This part roofs the gears of a waterproof car servo and bolts it to the car. Datum: middle of the servo's base, x toward the output.

- Plate: top face z 26.4, opening 41 x 20.5, four 4.2 holes on 48 x 10; 60 long at most.
- Joint with the body below: z 23.4, seal ring 1 high. The body's lip stands 1.2 up, 1.16 in from the outline. Under it a step, 0.75 up and 1.06 in, backs the ring and bears the screw posts; the lip is cut away round them.
- Bush 10 x 2.5: x 10, from z 33.3, 80 N. Shaft 5.98, O-ring 6 x 1 above the bush. The horn turns above z 38.
- Pin ends: 2 mm at x -1.2, z 34.7; 1.5 mm at x -10.8, z 34.2. Gears reach z 33.
- Gear radii and tops: 8.64 at x 10, z 29.5; 7.64 at x -1.2, z 33; 7.86 at x -10.8, z 26.5.
- Stop a 2.5 mm lug, radius 5.9, z 29.5 to 32.3, at ±90° from +x: 63 N.
- Screws 1.7 from below at (±17.3, ±7.55), tips z 29.7.
- Label 0.2 thick, a shield from x -13.5 to -4.1, glued on at z 35.1.
- Mud, rinsing. 100,000 yearly.

The part seals, carries the shaft and takes the mounting screws, so I mould it in PBT-GF30, which stays in size when wet. All seats lie in the mould's core, which keeps their centres together.

The roof follows the gears. It is mostly 1 to 1.1 mm thick and rises over both pins and the output, with a 1.1 mm skirt below. The wheel of radius 8.64 mm clears the side walls by about 0.2 mm.

The bush presses into a boss of radius 6.1 mm. Above it a 7.55 mm gland squeezes the shaft's O-ring by about a fifth. Blind sockets hold the pins without piercing the roof.

The stops are 1.6 mm shoulders hanging from the roof, each backed by a buttress 2.4 mm long, because 63 N arrives as a blow. The tabs are 2.1 mm thick, with a 1.3 mm rib running up to the body. Pilots of 1.35 mm let the screws form their own thread.

CAD program (build123d, mm):

```python
"""Top case."""

import math
from build123d import *

LENGTH, WIDTH, HEIGHT = 40.4, 20, 37.9
END_R, CORNER_R, EDGE_R, STEP_R = 60, 2, 0.5, 0.2  # bowed end walls, upright corners, top edges, edges of the steps
UPPER_SEAM = 23.4
SEAM_BREAK = 0.12
DRAFT = 0.55
SHOULDER_Z, SIDE_LEAN, END_LEAN = 33.9, 0.2, (1.4, 0.3)  # how far the sides have come in at the shoulder, and the two ends more
RAMP_X, RAMP_ANGLE = -3, 6.5  # the shoulder falls toward the motor end
RISE_R, RISE_Z = 8.5, 34.5  # low rise over the gear at x -1.2
KEYHOLE_R, KEYHOLE_Z, KEYHOLE_ANGLE, KEYHOLE_NECK, KEYHOLE_DRAFT = 8.9, 35.7, 134, (-3.85, 3.45), 5
BOSS_D, BOSS_Z, BOSS_DRAFT, RING_D, SHAFT_HOLE_D = 12.9, 37.3, 7, 10.8, 6.2
PAD_Z, PAD_FOOT_Z = 35.3, 31.8
PAD_TOP = ((-3.6, 9.3), (-9.5, 8.4), (-14.9, 6.5), -16, 1.5, 2, 45)
PAD_FOOT = ((-3.3, 9.6), (-9.8, 8.75), (-16.1, 6.6), -17.3, 1.6, 2.3, 30)
PAD_ROOM = ((-4.4, 8.1), (-9.3, 7.3), (-14.1, 5.6), -14.7, 0.8, 1.2)
LABEL = ((-4.1, 8.8), (-8.2, 8.2), (-12.9, 6.8), -13.5, 1.2, 1.8)
LABEL_T, LABEL_PLAY = 0.2, 0.06
TAB_Z, TAB_TOP, TAB_W, TAB_SPAN, TAB_END_R = 26.4, 28.5, 19, 53.9, 65
MOUNT_PITCH, MOUNT_D = (48, 10), 4.2  # standard servo mounting pattern
RIB_W, RIB_TOE, RIB_HEEL = 1.3, 26.4, (19, 31.5)
WALL = 1
TOP_WALL = 1.1
ROOF = 1.1
LEAD_IN = 0.2
GLAND_DEEP = 0.75
RIM = 0.5  # the low rib outside the seam's gland
SCREW_AT = (17.3, 7.55)
PILOT_D = 1.35
PILOT_TOP = 30.5
TOP_POST_R = 1.6
SHAFT_GLAND = (7.55, 1.2)
STOP_T, STOP_Y, STOP_Z, BUTTRESS_L = 1.6, 5, 30.1, 2.4  # shoulders for the stop lug
SOCKET_Z, PIN_GRIP, PIN_END_PLAY = 33.15, 0.01, 0.15  # the gear pins stand tight in blind sockets, here and in the body below
SHIFT = 0.4
MOTOR_PINION, WHEEL_1 = (0.3, 12, SHIFT, 0.03), (0.3, 52, -SHIFT, 0.02)
PINION_3, OUTPUT_WHEEL = (0.4, 14, SHIFT, 0.015), (0.4, 42, -SHIFT, 0.04)
OUTPUT_X = 10
CENTRE_X = OUTPUT_X - PINION_3[0] * (PINION_3[1] + OUTPUT_WHEEL[1]) / 2
MOTOR_X = CENTRE_X - WHEEL_1[0] * (MOTOR_PINION[1] + WHEEL_1[1]) / 2
CENTRE_PIN, CENTRE_PIN_Z = (2, 14), 20.7  # diameter x length
GEAR_2_PIN, GEAR_2_PIN_Z = (1.5, 8), 26.2
LUG_D = 2.5
LUG_R = 5.9
BREAK = 0.15
BUSH_D = 10
BUSH_H = 2.5
UPPER_BUSH_Z = 33.3
SEAT_R = 6.1
SCREWS = [(i * SCREW_AT[0], j * SCREW_AT[1]) for i in (-1, 1) for j in (-1, 1)]


def level(z):
    return Plane.XY.offset(z)


def bowed(length, width, end_r, corner_r, z):
    """A rectangle with bowed ends and round corners."""
    x = length / 2 - end_r + math.sqrt(end_r**2 - (width / 2) ** 2)
    with BuildSketch(level(z)) as outline:
        with BuildLine():
            for s in (1, -1):
                ThreePointArc((s * x, -s * width / 2), (s * length / 2, 0), (s * x, s * width / 2))
                Line((s * x, s * width / 2), (-s * x, s * width / 2))
        make_face()
        fillet(outline.vertices(), corner_r)
    return outline.sketch


def plan(z, inset=0, lean=0):
    """The case's outline at height z, set in all round by inset, and at the ends by the share lean of END_LEAN."""
    near, far = (lean * end for end in END_LEAN)
    return bowed(LENGTH - 2 * inset - near - far, WIDTH - 2 * inset, END_R - inset, max(CORNER_R - inset, 0.4), z).translate(((near - far) / 2, 0, 0))


def corners(z, corner, radius):
    """The four corners of the case beyond a point, each rounded on its inner side."""
    size = 8
    with BuildSketch(level(z)) as outline:
        with GridLocations(2 * corner[0] + size, 2 * corner[1] + size, 2, 2):
            RectangleRounded(size, size, radius)
    return outline.sketch


def room(z, inset, post_r, lean=0):
    """The inside of the case, between the four screw posts."""
    with BuildSketch(level(z)) as outline:
        add(plan(0, inset, lean))
        add(corners(0, (SCREW_AT[0] - post_r, SCREW_AT[1] - post_r), post_r), mode=Mode.SUBTRACT)
    return outline.sketch


def shield(z, sizes, grow=0):
    """The outline of the label and its pad."""
    back, side, front, nose, back_r, front_r, *cheek_r = sizes
    flip = lambda p: (p[0], -p[1])
    with BuildSketch(level(z)) as outline:
        with BuildLine():
            Line(flip(back), back)
            ThreePointArc(back, side, front)
            if cheek_r:
                RadiusArc(front, (nose, 0), -cheek_r[0])
                RadiusArc((nose, 0), flip(front), -cheek_r[0])
            else:
                ThreePointArc(front, (nose, 0), flip(front))
            ThreePointArc(flip(front), flip(side), flip(back))
        make_face()
        fillet(outline.vertices().filter_by(lambda v: math.isclose(v.X, front[0])), front_r)
        fillet(outline.vertices().group_by(Axis.X)[-1], back_r)
        if grow:
            offset(amount=grow)
    return outline.sketch


def keyhole(z, inset=0):
    """A circle about the output that runs out in a neck toward the label."""
    r, turn = KEYHOLE_R - inset, math.radians(KEYHOLE_ANGLE)
    x, y, neck_x, neck_y = OUTPUT_X + r * math.cos(turn), r * math.sin(turn), KEYHOLE_NECK[0] + inset, KEYHOLE_NECK[1] - inset
    with BuildSketch(level(z)) as outline:
        with BuildLine():
            head = ThreePointArc((x, -y), (OUTPUT_X + r, 0), (x, y))
            TangentArc((x, y), (neck_x, neck_y), tangent=head % 1)
            Line((neck_x, neck_y), (neck_x, -neck_y))
            TangentArc((x, -y), (neck_x, -neck_y), tangent=-(head % 0))
        make_face()
    return outline.sketch


def disc(z, x, r, y=0):
    with BuildSketch(level(z)) as outline:
        with Locations((x, y)):
            Circle(r)
    return outline.sketch


def strips(z, length, width, places):
    with BuildSketch(level(z)) as outline:
        with Locations(*places):
            Rectangle(length, width)
    return outline.sketch


def ramp(drop=0):
    """Side view of all that lies over the falling part of the shoulder."""
    top, run = SHOULDER_Z - drop, LENGTH / 2
    slope = math.tan(math.radians(RAMP_ANGLE))
    with BuildSketch(Plane.XZ) as outline:
        Polygon((RAMP_X - run, top - run * slope), (RAMP_X + 2, top + 2 * slope), (RAMP_X - run, top + 2), align=None)
    return outline.sketch


def section(*points):
    """Half of a round piece as (radius, height), to revolve about z."""
    with BuildSketch(Plane.XZ) as outline:
        Polygon(*points, align=None)
    return outline.sketch


def plateau(outline, height, draft):
    """A drafted step with a rounded outer edge."""
    with BuildPart() as step:
        extrude(outline, height, taper=draft)
        fillet(step.edges().group_by(Axis.Z)[-1 if height > 0 else 0], STEP_R)
    return step.part


def bore(x, y, mouth, end, d, lead=LEAD_IN):
    """A hole from height mouth to height end, with a lead-in at its mouth."""
    way = math.copysign(1, end - mouth)
    with BuildPart() as hole:
        revolve(section((0, mouth), (d / 2 + lead, mouth), (d / 2, mouth + way * lead), (d / 2, end), (0, end)), Axis.Z)
    return hole.part.translate((x, y, 0))


inner_roof = SHOULDER_Z - WALL
with BuildPart() as case:
    # Skin: skirt, leaning walls, falling shoulder
    extrude(plan(UPPER_SEAM), TAB_Z - UPPER_SEAM)
    chamfer(case.edges().group_by(Axis.Z)[0], SEAM_BREAK)
    loft([plan(TAB_Z), plan(TAB_TOP, SIDE_LEAN / 4), plan(SHOULDER_Z, SIDE_LEAN, 1)], ruled=True)
    extrude(ramp(), WIDTH, both=True, mode=Mode.SUBTRACT)
    top = [f for f in case.faces().filter_by(GeomType.PLANE) if f.normal_at().Z > 0.9]
    fillet([e for f in top for e in f.edges() if e.length < WIDTH - 2 or abs(e.center().Y) > 1 or abs(e.center().X - RAMP_X) > 1], EDGE_R)
    # Low rise, keyhole, label pad and stepped boss
    add(plateau(disc(inner_roof, CENTRE_X, RISE_R + 0.1), RISE_Z - inner_roof, KEYHOLE_DRAFT))
    add(plateau(keyhole(SHOULDER_Z), KEYHOLE_Z - SHOULDER_Z, KEYHOLE_DRAFT))
    with BuildPart() as pad:
        loft([shield(PAD_FOOT_Z, PAD_FOOT), shield(PAD_Z, PAD_TOP)], ruled=True)
        fillet(pad.edges().group_by(Axis.Z)[-1], BREAK)
    extrude(shield(PAD_Z - LABEL_T, LABEL, LABEL_PLAY), LABEL_T, mode=Mode.SUBTRACT)
    add(plateau(disc(KEYHOLE_Z, OUTPUT_X, BOSS_D / 2), BOSS_Z - KEYHOLE_Z, BOSS_DRAFT))
    add(plateau(disc(BOSS_Z, OUTPUT_X, RING_D / 2), HEIGHT - BOSS_Z, BOSS_DRAFT))
    # Mounting tabs with their ribs
    add(plateau(bowed(TAB_SPAN, TAB_W, TAB_END_R, CORNER_R, TAB_Z), TAB_TOP - TAB_Z, 2 * DRAFT))
    with BuildSketch(Plane.XZ):
        Polygon((-RIB_TOE, TAB_TOP), (RIB_TOE, TAB_TOP), RIB_HEEL, (-RIB_HEEL[0], RIB_HEEL[1]), align=None)
    extrude(amount=RIB_W / 2, both=True)
    with BuildSketch(level(TAB_Z)):
        with GridLocations(*MOUNT_PITCH, 2, 2):
            Circle(MOUNT_D / 2)
    extrude(amount=TAB_TOP - TAB_Z, mode=Mode.SUBTRACT)
    # Gear room, with the pilot and the gland of the seam
    with BuildPart(mode=Mode.SUBTRACT):
        loft([room(UPPER_SEAM, TOP_WALL, TOP_POST_R), room(TAB_TOP, TOP_WALL + 0.06, TOP_POST_R + 0.06),
              room(inner_roof, TOP_WALL + SIDE_LEAN * 0.6, TOP_POST_R + 0.12, 0.6)], ruled=True)
        extrude(ramp(WALL), WIDTH, both=True, mode=Mode.SUBTRACT)
        extrude(shield(PAD_FOOT_Z - 1, PAD_ROOM), PAD_Z - LABEL_T - WALL - PAD_FOOT_Z + 1, taper=1)
        extrude(disc(PAD_FOOT_Z, CENTRE_X, RISE_R - 0.6), RISE_Z - ROOF - PAD_FOOT_Z, taper=1)
        extrude(keyhole(PAD_FOOT_Z, ROOF), KEYHOLE_Z - ROOF - PAD_FOOT_Z, taper=1)
        extrude(plan(UPPER_SEAM, RIM), GLAND_DEEP)
        # What hangs from the roof: bush seat, pin sockets, stop shoulders with their buttresses
        extrude(disc(KEYHOLE_Z, OUTPUT_X, SEAT_R), UPPER_BUSH_Z - KEYHOLE_Z, taper=1, mode=Mode.SUBTRACT)
        for x, (d, _) in ((CENTRE_X, CENTRE_PIN), (MOTOR_X, GEAR_2_PIN)):
            extrude(disc(SOCKET_Z, x, d / 2 + WALL), PAD_Z - SOCKET_Z, mode=Mode.SUBTRACT)
        stop_x = OUTPUT_X - LUG_D / 2 - STOP_T / 2
        stops = [(stop_x, s * (STOP_Y + WIDTH / 2) / 2) for s in (-1, 1)]
        extrude(strips(STOP_Z, STOP_T, WIDTH / 2 - STOP_Y, stops), KEYHOLE_Z - STOP_Z, mode=Mode.SUBTRACT)
        buttresses = [(stop_x - (STOP_T + BUTTRESS_L) / 2, s * LUG_R) for s in (-1, 1)]
        extrude(strips(STOP_Z, BUTTRESS_L, ROOF, buttresses), KEYHOLE_Z - STOP_Z, mode=Mode.SUBTRACT)
    # Bush seat, O-ring gland, shaft hole, pin sockets and screw pilots
    add(bore(OUTPUT_X, 0, UPPER_BUSH_Z, UPPER_BUSH_Z + BUSH_H, BUSH_D), mode=Mode.SUBTRACT)
    extrude(disc(UPPER_BUSH_Z + BUSH_H, OUTPUT_X, SHAFT_GLAND[0] / 2), SHAFT_GLAND[1], mode=Mode.SUBTRACT)
    extrude(disc(UPPER_BUSH_Z, OUTPUT_X, SHAFT_HOLE_D / 2), HEIGHT - UPPER_BUSH_Z, mode=Mode.SUBTRACT)
    for x, (d, length), z in ((CENTRE_X, CENTRE_PIN, CENTRE_PIN_Z), (MOTOR_X, GEAR_2_PIN, GEAR_2_PIN_Z)):
        add(bore(x, 0, SOCKET_Z, z + length + PIN_END_PLAY, d - PIN_GRIP, BREAK), mode=Mode.SUBTRACT)
    for x, y in SCREWS:
        add(bore(x, y, UPPER_SEAM + GLAND_DEEP, PILOT_TOP, PILOT_D), mode=Mode.SUBTRACT)

result = case.part
```
